Two identical halves make the handle of a pool cleaner, so 100,000 are needed a year. The handle lifts the cleaner with 100 N at its middle, and under water it has to float upright yet be laid back by drag when the cleaner moves. Heights are from the floor with the handle upright. Its two legs plug into sockets at x = ±95 mm, open at 127.5 mm, 10.7 x 7.6 mm wide and 19.5 mm deep, each crossed by a 3 mm spring pin at 116.5 mm. The handle swings 20 degrees each way about 71 mm, over a dome 177 mm high, and must stay under 250 mm. It lives in chlorine and sun.

Lifting and floating pull against each other: strength wants solid plastic, buoyancy wants air. So the neck in the middle is solid, and sealed air lies further out. Glass-filled polypropylene is strong, light, hardly touched by chlorine, and it welds. Sun turns the plain grade brittle, so it must be one stabilised against UV.

The finished neck is 13.5 mm high and 7 mm thick. 100 N in the middle of 190 mm gives 4,750 N mm, and over 213 mm³ that is 22 MPa. The halves part on the handle's middle plane, so the lifting force runs along the weld and doesn't peel it.

From 36 mm outward, chambers behind skins of 1.2 mm hold 12 cm³ of air in the whole handle, 0.12 N of lift. The plastic, about 42 cm³ at 1.13 g/cm³, weighs 0.054 N under water, so some 0.06 N is left to raise the handle. Wide wings, 239 mm across, catch the drag. Sunk panes between ribs save plastic.

Tongues 10 mm wide and 19 mm long fill the sockets, with a cuff at the mouth. A stud on one leg and a hole on the other locate the halves, so one mould makes both.

The part in build123d (millimetres):

```python
"""Handle shell."""

from collections import namedtuple
from functools import cache
from math import radians, sin, tan
from build123d import *

DRAFT = 0.75
LEG_X, LEG_W, HANDLE_T, FIELD_DEPTH = 95, 12, 7, 1.2
SKIN, NECK_X = 1.2, 36  # the wall over the air chambers, and where they begin
WING_TOP = [(0, 218.5), (29, 220.5), (61, 227), (95, 214.5), (115.5, 182), (119.5, 146)]
WING_TIP = (115, 142.5)
WING_ARCH = [(102, 151.5), (81, 173.5), (47, 196), (0, 205)]
FIELD_TOP = [(20.5, 205), (33, 213.5), (60, 219), (92, 208), (109, 186), (114.5, 158), (114, 139)]
RIB_ANGLE, RIB_PITCH, RIB_W, RIBS, RIB_START = 37, 13.5, 1.8, 6, (40, 201.5)
RUNGS = [(130.5, 137), (138.5, 146.5), (148, 168)]
SOCKET_Z, SOCKET_W, CUFF_H, TONGUE_W, TONGUE_L = 127.5, 14, 2, 10, 19
LEG_PIN_Z = 116.5
LEG_PIN_D = 3
Via = namedtuple("Via", "x y")


def profile(*points):
    """A face through corners (x, y). (x, y, r) is a corner rounded to r, Via(x, y) a point on an arc between its neighbours."""
    at, stops = [Vector(p[0], p[1]) for p in points], []
    for k, p in enumerate(points):
        if len(p) == 3:
            u, v = (at[k - 1] - at[k]).normalized(), (at[(k + 1) % len(at)] - at[k]).normalized()
            half = radians(u.get_angle(v)) / 2
            run, rise = p[2] / tan(half), p[2] / sin(half) - p[2]
            stops += [(at[k] + u * run, False), (at[k] + (u + v).normalized() * rise, True), (at[k] + v * run, False)]
        else:
            stops.append((at[k], isinstance(p, Via)))
    edges = []
    for (a, a_via), (b, b_via), (c, _) in zip(stops, stops[1:] + stops[:1], stops[2:] + stops[:2]):
        if not a_via:
            edges.append(Edge.make_three_point_arc(a, b, c) if b_via else Edge.make_line(a, b))
    face = Face(Wire(edges))
    return face if face.normal_at().Z > 0 else -face


def rect(x0, x1, y0, y1, r=0):
    x0, x1 = sorted((x0, x1))
    return profile(*[(x, y, r) if r else (x, y) for x, y in ((x0, y0), (x1, y0), (x1, y1), (x0, y1))])


def turned(*points):
    """A profile of (r, z) revolved about z."""
    with BuildPart() as body:
        with BuildSketch(Plane.XZ):
            add(profile(*points))
        revolve(axis=Axis.Z)
    return body.part


def drafted(face, z0, z1, angle=DRAFT):
    """A face extruded from z0, where it has its full size, to z1."""
    with BuildPart() as body:
        with BuildSketch():
            add(face)
        extrude(amount=abs(z1 - z0), taper=angle)
    return Pos(0, 0, z0) * (body.part if z1 > z0 else body.part.mirror(Plane.XY))


def peg(x, y, z0, z1, d, angle=DRAFT):
    """A round boss or bore, d across at z0 and smaller at z1."""
    return Pos(x, y) * turned((0, z0), (d / 2, z0), (d / 2 - abs(z1 - z0) * tan(radians(angle)), z1), (0, z1))


def bore(x, y, mouth, end, d, lead=0.4, draft=0.55):
    """A hole with a lead-in at its mouth; with draft, it is d across half-way down."""
    way, taper = (1 if end > mouth else -1), abs(end - mouth) / 2 * tan(radians(draft))
    return Pos(x, y) * turned((0, mouth), (d / 2 + taper + lead, mouth), (d / 2 + taper, mouth + way * lead), (d / 2 - taper, end), (0, end))


def cut(shapes):
    add(shapes, mode=Mode.SUBTRACT)


def both_sides(points):
    return [(-x, y) for x, y in points[::-1] if x] + points


def beside(points, by, count=30):
    """Points that run so far to the left of the spline through the given ones."""
    curve = Edge.make_spline([Vector(p) for p in points])
    return [curve @ (k / count) + (curve % (k / count)).rotate(Axis.Z, 90) * by for k in range(count + 1)] if by else points


@cache
def wing_outline(inset=0):
    with BuildSketch() as outline:
        with BuildLine():
            top = Spline(*beside(both_sides(WING_TOP), -inset))
            arch = Spline(*beside(both_sides([*WING_ARCH[::-1], WING_TIP]), inset))
            for end in (0, 1):
                TangentArc(top @ end, arch @ end, tangent=(top % end) * (2 * end - 1))
        make_face()
    return outline.face()


@cache
def make_handle_shell():
    """Half of the hollow handle, which its 12 cm3 of air float, split on its middle plane: y is the height when it stands upright."""
    half = HANDLE_T / 2
    with BuildSketch() as field:
        with BuildLine():
            edge = Spline(*FIELD_TOP)
            Polyline(edge @ 1, (FIELD_TOP[0][0], FIELD_TOP[-1][1]), edge @ 0)
        make_face()
        add(wing_outline(2), mode=Mode.INTERSECT)
        with Locations(Location(RIB_START, RIB_ANGLE)):
            with Locations(*[(0, -k * RIB_PITCH) for k in range(RIBS)]):
                Rectangle(120, RIB_W, mode=Mode.SUBTRACT)
    with BuildSketch() as cells:  # a sealed cell of air lies behind each sunk pane but the innermost
        add(field.faces().sort_by(Axis.X)[1:])
        mirror(about=Plane.YZ)
    with BuildSketch() as pockets:
        add(field.sketch)
        add([rect(LEG_X - LEG_W / 2 + RIB_W, LEG_X + LEG_W / 2 - RIB_W, z0, z1) - wing_outline() for z0, z1 in RUNGS])
        mirror(about=Plane.YZ)
    with BuildSketch() as air:  # and a chamber runs along each wing's top; the neck between them is solid
        add(wing_outline(1.6))
        with BuildLine():
            edge = Spline(*beside(FIELD_TOP, 1.4, 15))
            Polyline(edge @ 1, ((edge @ 0).X, FIELD_TOP[-1][1]), edge @ 0)
        make_face(mode=Mode.SUBTRACT)
        add(rect(NECK_X, 125, 165, 230), mode=Mode.INTERSECT)
        mirror(about=Plane.YZ)
    with BuildPart() as shell:
        extrude(wing_outline(), half, dir=(0, 0, 1))
        fillet(shell.faces().sort_by(Axis.Z)[-1].edges(), 0.9)
        for x in (-LEG_X, LEG_X):
            add(drafted(rect(x - LEG_W / 2, x + LEG_W / 2, SOCKET_Z + 1, 172), 0, half, 0.6))
            add(drafted(rect(x - SOCKET_W / 2, x + SOCKET_W / 2, SOCKET_Z, SOCKET_Z + CUFF_H), 0, half + 0.8, 0.6))
            add(drafted(profile((x - TONGUE_W / 2, SOCKET_Z + 1), *[(x + s * TONGUE_W / 2, SOCKET_Z - TONGUE_L, 2) for s in (-1, 1)],
                                (x + TONGUE_W / 2, SOCKET_Z + 1)), 0, half, 0.6))
        extrude(Pos(0, 0, half) * pockets.sketch, FIELD_DEPTH, dir=(0, 0, -1), mode=Mode.SUBTRACT)
        extrude(air.sketch, half - SKIN, dir=(0, 0, 1), mode=Mode.SUBTRACT)
        extrude(cells.sketch, half - FIELD_DEPTH - SKIN, dir=(0, 0, 1), mode=Mode.SUBTRACT)
        cut([bore(x, LEG_PIN_Z, half, 0, LEG_PIN_D + 0.2) for x in (-LEG_X, LEG_X)])
        add(peg(LEG_X, SOCKET_Z - 5, 0, -1.5, 3))  # pin and hole locate the halves for welding
        cut(peg(-LEG_X, SOCKET_Z - 5, 0, 1.7, 3.1))
    return shell.part


result = make_handle_shell()
```
